- A lifter's valve must stay shut on one hoist and open on the next. This sleeve decides which.
- It sits in a 28 mm bore in the spindle. Datum: the spindle's foot, level with the sleeve's.
- The valve's 14 mm shaft passes through, with a 4 mm cross pin, 26 mm long. Valve shut and spindle down, the pin is 45 mm above the datum.
- The spindle rises 31 mm. A sleeve above, from 34 mm up, releases the pin 45 degrees short of its next place. This sleeve must turn it those 45 degrees, counterclockwise seen from above.
- Every other time it must lift the pin 5 mm. In between it must not touch it, though the shut valve may sink another 2 mm.
- An M6 set screw enters through the spindle 6 mm above the datum, midway between two of the places where the sleeve above releases the pin, so 45 degrees from each.
- Load: the valve's 0.14 kg. It must also work dry.
- 300 a year.

The pin turns 90 degrees a cycle, so the sleeve has four notches, shallow and deep in turn. After the 31 mm rise, a shallow notch, with its bottom at 17 mm, carries the pin to 50 mm: 5 mm of lift. A deep one is 8 mm lower and stays 3 mm under the pin, or 1 mm once the valve has sunk.

Each notch has one upright wall and one helical ramp. A lead of 72 mm makes the ramp 47 degrees steep at mid-wall, so the light valve slides down it dry. The ramp spans 66 degrees, so a pin arriving 45 degrees away lands well inside its crest.

I turn the blank from 16MnCr5, mill notches and ramps from above, and case-harden it against wear. Notches 5 mm wide, with round bottoms, match the cutter and give the pin play.

The set screw's dimple, 2 mm deep, lies under a shallow notch, where there is metal to spare.

CAD program (FreeCAD, mm):

```python
"""Lower cam."""

import FreeCAD as App
import Part
from FreeCAD import Vector

TAKE_UP = 31
CAM_D = 28
CAM_PLAY = 0.06
CAM_BORE = 14.5
NOTCH_W = 5
RAMP_LEAD, RAMP_TURN, RAMP_DROP = 72, 66, 2  # a helix of 47 degrees at mid-wall, from just under the notch's centre
PIN_D = 4
PIN_H = 45
VALVE_LIFT = 5
DEEP_SPARE = 3
SET_IN = 6
DIMPLE_D = 6.2
DIMPLE_DEEP = 2
PIN_PLAY = (NOTCH_W - PIN_D) / 2
SHALLOW_H, TOOTH_H = PIN_H - TAKE_UP + VALVE_LIFT + PIN_PLAY, RAMP_LEAD * RAMP_TURN / 360 - RAMP_DROP
LOWER_NOTCHES = (SHALLOW_H, SHALLOW_H - VALVE_LIFT - DEEP_SPARE)

notches = LOWER_NOTCHES
hand = -1

foot, length, rise = notches[0] - RAMP_DROP, notches[0] + TOOTH_H, RAMP_LEAD * (RAMP_TURN + 5) / 360
inner, outer = CAM_BORE / 2 - 1, CAM_D / 2 + 1
axis = Vector(0, 0, 1)

helix = Part.makeHelix(RAMP_LEAD, rise, outer, 0, hand < 0)
helix.translate(Vector(0, 0, foot))
section = Part.makePolygon([
    Vector(inner, 0, foot),
    Vector(outer, 0, foot),
    Vector(outer, 0, length + 1),
    Vector(inner, 0, length + 1),
    Vector(inner, 0, foot),
])
ramp = Part.Wire(helix).makePipeShell([section], True, True)

cam = Part.makeCylinder((CAM_D - CAM_PLAY) / 2, length)
cam = cam.cut(Part.makeCylinder(CAM_BORE / 2, length + 2, Vector(0, 0, -1)))

for turn, centre in zip((0, 90), notches):
    half = NOTCH_W / 2
    bottom = Part.Arc(
        Vector(-CAM_D, -half, centre),
        Vector(-CAM_D, 0, centre - half),
        Vector(-CAM_D, half, centre),
    ).toShape()
    sides = Part.makePolygon([
        Vector(-CAM_D, half, centre),
        Vector(-CAM_D, half, length + 1),
        Vector(-CAM_D, -half, length + 1),
        Vector(-CAM_D, -half, centre),
    ])
    notch = Part.Face(Part.Wire([bottom] + sides.Edges)).extrude(Vector(2 * CAM_D, 0, 0))
    cam = cam.cut(notch.rotated(Vector(0, 0, 0), axis, turn))

for turn in (0, 90, 180, 270):
    cam = cam.cut(ramp.rotated(Vector(0, 0, 0), axis, turn))

dimple = Part.makeCylinder(
    DIMPLE_D / 2,
    2 * DIMPLE_DEEP,
    Vector((CAM_D - CAM_PLAY) / 2 - DIMPLE_DEEP, 0, SET_IN),
    Vector(1, 0, 0),
)
cam = cam.cut(dimple)

result = cam
Part.show(result)
```
